A small quadcopter of 43 g hovers on four propellers, and this one turns clockwise seen from above. It fits straight on a motor shaft of 0.8 mm whose end stands at z 27.8 above the floor; the motor's housing ends at z 23.4. A guard surrounds part of the disc at a radius of 28.1 mm from the shaft. Hover takes 0.11 N from each propeller at about 25,000 rpm, and full throttle 0.16 N at about 30,000. The motor gives 0.6 mN m continuously and 0.9 at its peak. Blades hit furniture and fingers, and a damaged propeller must be replaceable by hand. Two per craft make 400,000 a year.

Thrust has to come from little torque, so the propeller has two slender blades, 45 mm across, with 30 mm of pitch. The estimated need is 0.45 mN m at hover, within the motor's 0.6.

It is moulded in nylon 6, which bends in a knock where a brittle plastic would chip. The blades are some 0.62 mm thick over most of their outer half (0.65 measured upright, as in the program's table), about the least that our presses fill over such a length. They thicken to about 0.9 mm at the root, where bending is greatest. The section has a round nose, slight camber and a tail tapered to 0.25 mm. Toward the hub the blade angle is held at 33 degrees.

The 0.75 mm bore presses onto the shaft over about 3.4 mm. A web in the hub stops on the shaft's end, which sets the height and keeps the hub 0.6 mm above the motor's housing.

The model, in build123d:

```python
"""Propeller A."""

import math
from functools import cache
from build123d import *

DRAFT = 1.0
ARM_WALL = 0.8
POD_TOP = 23.4
MOTOR_LENGTH = 16
SHAFT_D = 0.8
SHAFT_OUT = 5.2
MOTOR_Z = POD_TOP - ARM_WALL - MOTOR_LENGTH
SHAFT_TOP = MOTOR_Z + MOTOR_LENGTH + SHAFT_OUT
SHAFT_PRESS = 0.05
HUB_R, HUB_BOTTOM, HUB_TOP, BLADE_Z = 1.8, 24, 30.5, 27.3
PROP_PITCH, ROOT_ANGLE, CAMBER, HUB_WEB = 30, 33, 0.06, 1.2
BLADE = [(0.9, 1.2, 1.1), (3, 1.65, 0.95), (6, 2.3, 0.8), (9, 2.75, 0.7), (12.5, 2.95, 0.65), (15.5, 2.8, 0.65), (18, 2.4, 0.65), (20, 1.85, 0.6),
         (21.3, 1.35, 0.55), (22.1, 0.85, 0.45), (22.5, 0.35, 0.35)]
AEROFOIL, BLADE_EDGE = [(0, 0), (0.04, 0.5), (0.14, 0.9), (0.3, 1), (0.55, 1), (0.8, 0.8), (1, 0)], 0.25


def lean(height, degrees=DRAFT):
    return abs(height) * math.tan(math.radians(degrees))


def post(x, y, radius, z0, z1, draft=DRAFT):
    """A round boss, pin or hole from z0 to z1, narrowing toward z1."""
    base = Plane((x, y, z0), x_dir=(1, 0, 0), z_dir=(0, 0, z1 - z0))
    if not draft:
        return Solid.make_cylinder(radius, abs(z1 - z0), base)
    return Solid.make_cone(radius, radius - lean(z1 - z0, draft), abs(z1 - z0), base)


def lead_in(x, y, radius, z, way, size=0.25):
    """The chamfer at the mouth of a hole that runs from z up (way 1) or down (-1)."""
    return post(x, y, radius + size, z, z + way * (size + 0.1), 45)


def ring(profile, x=0.0):
    """A profile of (radius, height) revolved about the upright axis at x."""
    with BuildPart() as feature:
        with BuildSketch(Plane.XZ):
            Polygon(*((x + r, z) for r, z in profile), align=None)
        revolve(axis=Axis((x, 0, 0), (0, 0, 1)))
    return feature.solid()


def blade_line(radius, half, hand, thick=0.0, side=0):
    """Across a blade at this radius, from nose to tail: its camber line, or its upper (side 1) or lower face. hand 1 turns clockwise."""
    rise = half * min(PROP_PITCH / (2 * math.pi * radius), math.tan(math.radians(ROOT_ANGLE)))
    points = [(radius, hand * half * (2 * s - 1), BLADE_Z + rise * (1 - 2 * s) + 8 * CAMBER * half * s * (1 - s)
               + side * (BLADE_EDGE + share * (thick - BLADE_EDGE)) / 2) for s, share in AEROFOIL]
    return Edge.make_spline(points, parameters=[s for s, _ in AEROFOIL])


def propeller(hand):
    sections = []
    for radius, half, thick in BLADE:
        upper, lower = (blade_line(radius, half, hand, thick, side) for side in (1, -1))
        sections.append(Wire([upper, Edge.make_line(upper @ 1, lower @ 1), lower, Edge.make_line(lower @ 0, upper @ 0)]))
    blade = Solid.make_loft(sections)
    with BuildPart() as prop:
        add(ring([(0, HUB_BOTTOM), (HUB_R - 0.06, HUB_BOTTOM), (HUB_R, BLADE_Z), (HUB_R - 0.05, HUB_TOP), (0, HUB_TOP)]))
        fillet(prop.edges().filter_by(GeomType.CIRCLE).sort_by(Axis.Z)[-1], 0.4)
        add([blade, blade.rotate(Axis.Z, 180)])
        bore = (SHAFT_D - SHAFT_PRESS) / 2  # pressed on until its web meets the shaft's end, clear of the pod
        add([post(0, 0, bore, HUB_BOTTOM, SHAFT_TOP, 0), lead_in(0, 0, bore, HUB_BOTTOM, 1, 0.3), post(0, 0, bore, HUB_TOP, SHAFT_TOP + HUB_WEB)], mode=Mode.SUBTRACT)
    return prop.part


@cache
def make_propeller_a():
    return propeller(1)


result = make_propeller_a()
```
